The two outer rails of a forklift mast need a tie at their tops that holds them parallel while an inner mast slides up and down between them. From the rails' front faces and the mast's centre plane, the rails are 160 mm deep and their flat backs face outward at 370 mm to either side; the inner mast, its pulleys and hoses fill the space between and reach 268 mm rearward. Outside the right rail, the height sensor's sheet-metal target rides up past the tie with the fork carriage, from 405 mm off centre outward and as far as 92 mm rearward. A load 50 mm off centre makes a roller push one rail outward with 1.25 kN, 80 mm behind the front face. The tie also carries a light scanner pole, a channel 60 mm wide that stands 100 mm left of centre, from 309 to 373 mm rearward. Forty are made a year.

Nothing may cross between the rails, so the tie goes round behind them as a yoke. Two arms lie along the rails' backs, and a bridge joins them from 290 mm rearward, 22 mm clear of the moving parts.

The arms are the weak section, 30 mm wide in 15 mm plate. The height target passes 5 mm outside the right one, but only as far as 92 mm back; behind that they could be wider if the stress called for it. Where they run into the corner, 265 mm back, the roller's push has a lever of 185 mm: 1.25 kN x 185 mm over 2,250 mm³ is 103 MPa. That suits S355. Inner corners of 25 mm radius ease the stress there.

The bridge reaches 385 mm rearward, which gives the scanner pole a full footing for its weld. Each arm starts 44 mm behind the front face and has 116 mm of rail to be welded to. The tie is one flat laser-cut piece, coated with the mast.

The model, in build123d:

```python
"""Mast top tie."""

import math
from build123d import *

OUTER_Y = 370
TIE_Y = 400
TOP_TIE_T = 15


def figure(*corners):
    """A face through corners (x, y), or (x, y, radius) where they are rounded."""
    points, runs = [Vector(c[0], c[1]) for c in corners], []
    for k, corner in enumerate(corners):
        here = points[k]
        if len(corner) < 3:
            runs.append([here])
            continue
        back, on = (points[k - 1] - here).normalized(), (points[(k + 1) % len(points)] - here).normalized()
        half = math.acos(back.dot(on)) / 2
        leg, crown = corner[2] / math.tan(half), corner[2] * (1 / math.sin(half) - 1)
        runs.append([here + back * leg, here + (back + on).normalized() * crown, here + on * leg])
    edges = []
    for run, following in zip(runs, runs[1:] + runs[:1]):
        if len(run) == 3:
            edges.append(Edge.make_three_point_arc(*run))
        if (following[0] - run[-1]).length > 1e-6:
            edges.append(Edge.make_line(run[-1], following[0]))
    face = Face(Wire(edges))
    return face if face.normal_at().Z > 0 else -face


def outline(*corners, mode=Mode.ADD):
    add(figure(*corners), mode=mode)


def mirrored(*half):
    """Corners at +y, followed by their images at -y."""
    return [*half, *[(c[0], -c[1], *c[2:]) for c in reversed(half)]]


with BuildPart() as part:
    with BuildSketch():
        outline(*mirrored((290, OUTER_Y, 25), (44, OUTER_Y), (44, TIE_Y, 10), (300, TIE_Y, 50), (385, 250, 50)))
    extrude(amount=TOP_TIE_T)

result = part.part
```
